This short shaft drives one end of a cylindrical scrubbing brush from a toothed belt. Take the brush-side face of its inner bearing as zero. Toward the belt, two 6202 bearings (bore 15) fill 0 to 11 mm and 38 to 49 mm with a spacer between them, a second spacer runs to 56 mm, and the pulley (bore 15, 5 mm key) runs to 80 mm with its belt at 66 mm. Toward the brush, a 30 mm long driving hub with the same bore and key starts at 3 mm. Peak torque is 13 Nm and the belt pulls with about 0.5 kN. Dirty water and detergent surround it; 120 are made a year.

Bearings, pulley and hub all have a 15 mm bore, so the shaft is one diameter with a single collar, turned from stainless 304 because of the detergent. The collar is 20 mm across and fills the 3 mm between bearing and hub. It touches only the bearing's inner ring, and both stacks are clamped against it.

Each end stops 0.5 mm short of the part it carries and has an M5 thread 12 mm deep, so a screw and washer press on pulley or hub and not on the shaft.

The belt pulls 22.5 mm outside the outer bearing's middle: 0.5 kN × 22.5 mm = 11 Nm, or 34 MPa in a 15 mm shaft. The peak torque adds 20 MPa of shear. Two keyways, 5 mm wide, 20 mm long and 3 mm deep, take standard keys.

The model, in CadQuery:

```python
"""Roller shaft, along z. The inner bearing's brush-side face is z = -318, and the belt's end points to -z; z = 0 is the middle of the brush."""

import cadquery as cq

END_X = 355
BELT_W = 15
BELT_PLANE = -384

BEARING_END = -END_X + 37
PULLEY_W, PULLEY_HUB = BELT_W + 5, 4
PULLEY_END = BELT_PLANE - PULLEY_W / 2 - PULLEY_HUB
ROLLER_KEYS = (BELT_PLANE - 1.5, BEARING_END + 18)

a, b = PULLEY_END + 0.5, BEARING_END

collar = cq.Workplane("XY", origin=(0, 0, b)).circle(20 / 2).extrude(3)
keyways = (
    cq.Workplane("YZ", origin=(4.5, 0, 0))
    .pushPoints([(0, z) for z in ROLLER_KEYS])
    .slot2D(15 + 5, 5, 90)
    .extrude(8 - 4.5)
)

shaft = (
    cq.Workplane("XY", origin=(0, 0, a))
    .circle(15 / 2)
    .extrude(b + 32.5 - a)
    .faces("<Z or >Z")
    .chamfer(0.5)
    .union(collar)
    .cut(keyways)  # keyways
    .faces("<Z")
    .workplane(origin=(0, 0, a))
    .hole(5, 12)
    .faces(">Z")
    .workplane(origin=(0, 0, b + 32.5))
    .hole(5, 12)
)

result = shaft
```
